- Passes a small servo motor's torque to its gear train.
- Heights in mm from the motor's front face.
- Motor shaft: steel, 1.5 h6, ending at 3.8; the motor's nose fills the first 1.0.
- Mating wheel: brass, module 0.3, 53 teeth, shift -0.45, 9.3 centres, between 2.45 and 3.45. The ratio should be near 5.9.
- A fixed hood, open toward the wheel, surrounds the pinion, 4.9 across inside at its narrowest, with its ceiling at 4.1. The pinion enters it from below, already on the shaft.
- 9.1 mN m at stall, 18,200 rpm, frequent reversals.
- One for each servo, 50,000 servos a year.

Nine teeth give 53/9 = 5.9. A shift of +0.45 all but avoids undercut and thickens the roots. The outside is topped to 3.5, which keeps a land on the pointed teeth and 0.7 to the hood.

With a root of 2.22, only 0.37 mm of rim remains round the shaft, too little for a key or set screw. The pinion is pressed on instead. Its bore is 1.48 H7, so the fit is 0.004 to 0.020 tight. At the tight end the rim stretches by over 1% and yields. Grip then depends on yield strength, which is why it is tempered 42CrMo4 and not brass.

At the loose end the pressure is about 150 MPa. With a friction of 0.12 over 2.3 mm of length that holds some 140 N mm, against 9.1. The length serves this grip; the mesh needs only 1.0. A 0.1 chamfer starts the pinion on the shaft.

CAD program (FreeCAD, mm):

```python
"""Motor pinion, from its chamfered end: z = 0 lies 1.5 from the motor's front face, and the far end is flush with the shaft's."""

import math
import FreeCAD as App
import Part
from FreeCAD import Vector


class Gear:
    def __init__(self, module, teeth, shift, thinned, topped=0.0):
        self.module = module
        self.teeth = teeth
        self.shift = shift
        self.thinned = thinned  # taken off the tooth's thickness, for backlash
        self.topped = topped  # taken off the outside diameter, to keep a land on the tips or room round them

    @property
    def tip_d(self):
        return self.module * (self.teeth + 2 + 2 * self.shift) - self.topped

    @property
    def root_d(self):
        return self.module * (self.teeth - 2.5 + 2 * self.shift)


MOTOR_PINION = Gear(0.3, 9, 0.45, 0.02, 0.07)
PRESSURE_ANGLE = 20
EDGE = 0.1
MOTOR_PINION_B, MOTOR_PINION_BORE_D = 2.3, 1.48  # reamed H7, for a press fit on the h6 shaft


def tooth_outline(gear):
    """Involute teeth, one of them centred on +x."""
    pressure = math.radians(PRESSURE_ANGLE)
    base_r = gear.module * gear.teeth / 2 * math.cos(pressure)
    root_r, tip_r = gear.root_d / 2, gear.tip_d / 2
    thickness = gear.module * (math.pi / 2 + 2 * gear.shift * math.tan(pressure)) - gear.thinned
    involute = lambda angle: math.tan(angle) - angle
    half = lambda r: thickness / (gear.module * gear.teeth) + involute(pressure) - involute(math.acos(min(base_r / r, 1)))
    polar = lambda r, angle: Vector(r * math.cos(angle), r * math.sin(angle), 0)
    foot_r, pitch = root_r + gear.module / 4, 2 * math.pi / gear.teeth
    start_r = max(base_r, foot_r)
    flank = (start_r, (start_r + tip_r) / 2, tip_r)
    tooth = []
    if start_r > foot_r:
        tooth.append(Part.LineSegment(polar(foot_r, -half(foot_r)), polar(start_r, -half(start_r))))
    tooth.append(Part.Arc(*[polar(r, -half(r)) for r in flank]))
    tooth.append(Part.Arc(*[polar(tip_r, k * half(tip_r)) for k in (-1, 0, 1)]))
    tooth.append(Part.Arc(*[polar(r, half(r)) for r in flank[::-1]]))
    if start_r > foot_r:
        tooth.append(Part.LineSegment(polar(start_r, half(start_r)), polar(foot_r, half(foot_r))))
    tooth.append(Part.Arc(polar(foot_r, half(foot_r)), polar(root_r, pitch / 2), polar(foot_r, pitch - half(foot_r))))
    edges = [curve.toShape().rotated(Vector(0, 0, 0), Vector(0, 0, 1), 360 * k / gear.teeth) for k in range(gear.teeth) for curve in tooth]
    return Part.Face(Part.Wire(edges))


gear = tooth_outline(MOTOR_PINION).extrude(Vector(0, 0, MOTOR_PINION_B))
gear = gear.cut(Part.makeCylinder(MOTOR_PINION_BORE_D / 2, MOTOR_PINION_B))
gear = gear.cut(Part.makeCone(MOTOR_PINION_BORE_D / 2 + EDGE, MOTOR_PINION_BORE_D / 2, EDGE))

result = gear
Part.show(result)
```
